Design the moving strut of a screw jack, one piece in all. Heights are from the jack's lower pin. The upper pin travels from 617 to 908 mm. Its end fitting has a shoulder 26 mm below that pin, and a plug below the shoulder. The strut's lower end stands on a nut carrier 22 mm thick, which has a 25 mm plug above and a 40 mm ball nut below. The nut must stay above the foot at 45 mm, and the carrier's plug below a collar at 440 mm. The 16 mm screw and this collar, 27.6 mm across, run inside the strut. Outside it is a square tube with 39 mm clear width and a plain guide at its top, bored to suit. The strut carries 2.6 kN of thrust and keeps the nut from turning against 3 N m.

The two ends of travel fix the length. With the jack shut, the nut clears the foot only if the strut is shorter than 617 - 26 - 62 - 45 = 484 mm. With it open, the plug clears the collar only if it is longer than 908 - 26 + 25 - 440 = 467 mm. I make it 475 mm, which leaves 8 to 9 mm at each end.

Stock aluminium tube of 32 x 2 mm has a 28 mm bore, so the collar passes with 0.4 mm to spare. Buckling is no issue: π² × 69,000 × 21,300/523² gives about 53 kN.

The square-cut ends carry the thrust on the fittings' shoulders. The pins only stop rotation and pull-out: a 4 mm cross hole 13 mm from the lower end and a 6 mm one 20 mm from the upper end. At the larger hole the tube still has 164 mm², or 16 MPa. Sawing and one drilling jig make it.

The model, in build123d:

```python
"""Push tube: the jack's moving strut, upright. z = 0 is its lower end, on the nut carrier, not the jack's lower pin."""

from build123d import *

PUSH_D, PUSH_WALL, PUSH_L = 32, 2, 475
EYE_DOWN = 26
EYE_PIN = 46
CARRIER_PIN = 13
UP = (0, 0, 1)
EAST = (1, 0, 0)
NORTH = (0, 1, 0)
UNDER = (Align.CENTER, Align.CENTER, Align.MAX)


def at(origin, z=UP, x=None):
    """A place, with the directions of its z and x."""
    if x is None:
        x = NORTH if abs(Vector(z).normalized().X) > 0.9 else Vector(EAST) - Vector(z).normalized() * Vector(z).normalized().X
    return Plane(origin, x_dir=x, z_dir=z).location


def drilled(d, depth, *places):
    """Holes that run against each place's z."""
    with Locations(*places):
        Cylinder(d / 2, depth, align=UNDER, mode=Mode.SUBTRACT)


def tube(d, wall, length):
    with BuildSketch() as section:
        Circle(d / 2)
        Circle(d / 2 - wall, mode=Mode.SUBTRACT)
    extrude(section.sketch, length)


with BuildPart() as push:
    tube(PUSH_D, PUSH_WALL, PUSH_L)
    drilled(4, PUSH_D, at((0, PUSH_D / 2, CARRIER_PIN), NORTH))
    drilled(6, PUSH_D, at((PUSH_D / 2, 0, PUSH_L + EYE_DOWN - EYE_PIN), EAST))

result = push.part
```
